This tube throttles liquid R600a between an incubator's condensing unit and its evaporator, for an estimated 120 W of cooling. It should also give heat to the cold suction line on its way.

Datum: the tube's seat in the evaporator's inlet fitting, which it enters from the rear. The fitting takes 1.8 mm tube.
- The seat in the condensing unit's outlet is 339 mm left, 142 mm forward and 468 mm down. It is also entered from the rear; its bore is 2 mm.
- The 9.525 mm copper suction line runs straight down, 85 mm left and 13 mm behind, from 264 mm above to 378 mm below. Foam 26 mm across covers it later.
- The insulated wall is 10 mm forward, the removable rear cover 28 mm behind.
- Clips hold the tube 4 mm off that wall at 212 mm left, 266 mm down, and at 339 mm left, 300 mm down.

One per cabinet, 1,000 a year.

Fittings and throttling call for a thick-walled tube: 1.8 mm copper with a 0.6 mm bore. Copper also solders to the suction line and conducts heat into it. The route makes the tube 1.26 m long. Bore and length together set the flow, so they need a test with the charged unit.

From the evaporator the tube first climbs 180 mm, then crosses to the suction line and follows its rear side down. The climb lengthens the soldered contact to about 430 mm. Liquid rises there while cold vapour falls, so the two exchange heat in counterflow. The line also supports the thin tube.

Below the contact it steps 26 mm aside, out of the foam, before it turns forward to the wall and its clips. A slanting run then leads under the cabinet's insulation to the condensing unit.

All bends have a 9 mm radius, five tube diameters, which one bending tool can make without closing the bore.

The part in FreeCAD (millimetres):

```python
"""Capillary."""

import FreeCAD as App
import Part
from FreeCAD import Vector
import math

T_INOX = 0.76
T_BASE = 2.28
BASE_Z = 70
LINER_Y = 490
WALL_T = 50
FOAM_Y = LINER_Y + T_INOX + WALL_T
SKIN_Y = FOAM_Y + T_INOX
LINER_Z = 750
COIL_UP = -70
ROW_PITCH = 40
TUBE = 9.525
SOCKET = 10
TUBE_END = 188
TAIL_X = 212
TAIL_Y = 558
ELBOW_LEG, ACCUMULATOR, ACCUMULATOR_UP = TAIL_X - TUBE_END + SOCKET, (25, 120), 20
COIL_IN = (TAIL_X, COIL_UP - 1.5 * ROW_PITCH)  # fed from below, so that liquid stays in it at a stop
TAILS = [COIL_IN, (TAIL_X, ACCUMULATOR_UP + ACCUMULATOR[1] - SOCKET + ELBOW_LEG)]
UNIT_AT = Vector(0, 230, BASE_Z + T_BASE)
SUCTION_PORT, LIQUID_PORT = Vector(127, 190, 140), Vector(-127, 190, 80)
FITTING_R = 7
FITTING_AT = Vector(TAIL_X, TAIL_Y + FITTING_R, LINER_Z + TAILS[1][1])
SUCTION_END = UNIT_AT + SUCTION_PORT - Vector(0, SOCKET, 0) - FITTING_AT
LAGGING_D = 26
CAPILLARY, CAPILLARY_WALL, CAPILLARY_R, EXCHANGE = 1.8, 0.6, 9, (180, -266)  # it is soldered along the suction line, which carries it and takes its heat
CAPILLARY_AT, CAPILLARY_OFF, LIQUID_SLANT = Vector(TAIL_X, TAIL_Y - 6, LINER_Z + COIL_IN[1]), 4, 100
LIQUID_END = UNIT_AT + LIQUID_PORT - Vector(0, SOCKET, 0) - CAPILLARY_AT
EXCHANGE_Y, RUN_Y, RUN_Z = FITTING_AT.y + (TUBE + CAPILLARY) / 2 - CAPILLARY_AT.y, SKIN_Y + CAPILLARY_OFF - CAPILLARY_AT.y, EXCHANGE[1]
CAPILLARY_PATH = [(0, 0, 0), (0, EXCHANGE_Y, 0), (0, EXCHANGE_Y, EXCHANGE[0]), *[(SUCTION_END.x, EXCHANGE_Y, z) for z in EXCHANGE],
                  *[(SUCTION_END.x - LAGGING_D, y, RUN_Z) for y in (EXCHANGE_Y, RUN_Y)], (LIQUID_END.x, RUN_Y, RUN_Z),
                  (LIQUID_END.x, RUN_Y, LIQUID_END.z + LIQUID_SLANT), (LIQUID_END.x, RUN_Y - LIQUID_SLANT, LIQUID_END.z), LIQUID_END]
corners = [Vector(p) for p in CAPILLARY_PATH]
radius = CAPILLARY_R
d = CAPILLARY
wall = CAPILLARY_WALL


def rounded_path(points, r):
    """A wire through the points, with an arc of radius r at each inner corner."""
    edges = []
    start = points[0]
    for before, corner, after in zip(points, points[1:], points[2:]):
        along = (corner - before).normalize()
        onward = (after - corner).normalize()
        half = along.getAngle(onward) / 2
        setback = r * math.tan(half)
        arc_start = corner - along * setback
        arc_end = corner + onward * setback
        arc_mid = corner + (onward - along).normalize() * (r / math.cos(half) - r)
        edges.append(Part.makeLine(start, arc_start))
        edges.append(Part.Arc(arc_start, arc_mid, arc_end).toShape())
        start = arc_end
    edges.append(Part.makeLine(start, points[-1]))
    return Part.Wire(edges)


def sweep_circle(path, r):
    """A solid round rod of radius r along the path."""
    profile = Part.Wire([Part.makeCircle(r, corners[0], corners[1] - corners[0])])
    return path.makePipeShell([profile], True, False)


path = rounded_path(corners, radius)
tube = sweep_circle(path, d / 2).cut(sweep_circle(path, d / 2 - wall))

result = tube
Part.show(result)
```
